A laser conduit hangs behind a robot and must be held clear of the moving arm. This strut carries it, standing out from a steel bracket on the robot's turret.

- Bracket: 9.5 mm thick, with one 13.5 mm hole for the strut's fixing, reached from its other side.
- The conduit is held 520 mm from the bracket's face by a plastic swivel clip, which grips a round bar of about 21 mm and needs some bar beyond it.
- The conduit tugs with up to 150 N in any direction, at each swing of the robot. The strut mustn't work loose, and should give no more than 5 mm.
- Weld spatter and dust.
- 1,500 a year.

A plain round bar suits the clip. At 20.6 mm diameter the tug gives 150 × 520 / 765 = 102 MPa at the root, where the thread weakens it, and bends the bar about 4 mm, within the 5 allowed. I saw it to 562 mm, so 42 mm stand beyond the clip's middle.

One M12 thread, 25 mm deep in the end, fixes it through the bracket's hole. No welding is needed, and a bent strut can be changed on site.

The joint decides the steel. The end bears on a ring between 13.5 and 20.6 mm, 191 mm² in area. To keep it shut against 78 N m the screw must pull at least 21 kN, and I tighten to about 50 so that it doesn't work loose. That presses the end face with 260 MPa. Mild steel would yield and lose the tension; 42CrMo4 holds it.

Powder coating keeps off rust, but the tapped end's face and its thread are masked. A coat of 0.06 to 0.1 mm is about as thick as the screw stretches over so short a grip, and as it crept under the pressure the tension would go. The bracket's two faces must be bare round the hole too.

The model, in FreeCAD:

```python
"""Turret strut."""

import math
import FreeCAD as App
import Part
from FreeCAD import Vector

PITCH = {3: 0.5, 4: 0.7, 5: 0.8, 6: 1, 8: 1.25, 10: 1.5, 12: 1.75, 16: 2}  # ISO 261
DRILL_POINT = 140
ROD_D = 13 / 16 * 25.4
ROD_L = 562
ROD_TAP = (12, 25)  # end screw: diameter, depth


def pilot(d, depth):
    """Diameter and full depth of the drilled hole."""
    pitch = PITCH[d]
    return round(d - pitch + 0.01, 1), depth + 2 * pitch


def cutter(d, depth):
    """The tapped hole, its mouth on z = 0, going up."""
    drill_d, drill_depth = pilot(d, depth)
    tip = drill_d / 2 / math.tan(math.radians(DRILL_POINT / 2))
    thread = Part.makeCylinder(d / 2, depth + 1, Vector(0, 0, -1))
    drill = Part.makeCylinder(drill_d / 2, drill_depth + 1, Vector(0, 0, -1))
    point = Part.makeCone(drill_d / 2, 0, tip, Vector(0, 0, drill_depth))
    return thread.multiFuse([drill, point]).removeSplitter()


strut = Part.makeCylinder(ROD_D / 2, ROD_L)
strut = strut.cut(cutter(*ROD_TAP))

result = strut.removeSplitter()
Part.show(result)
```
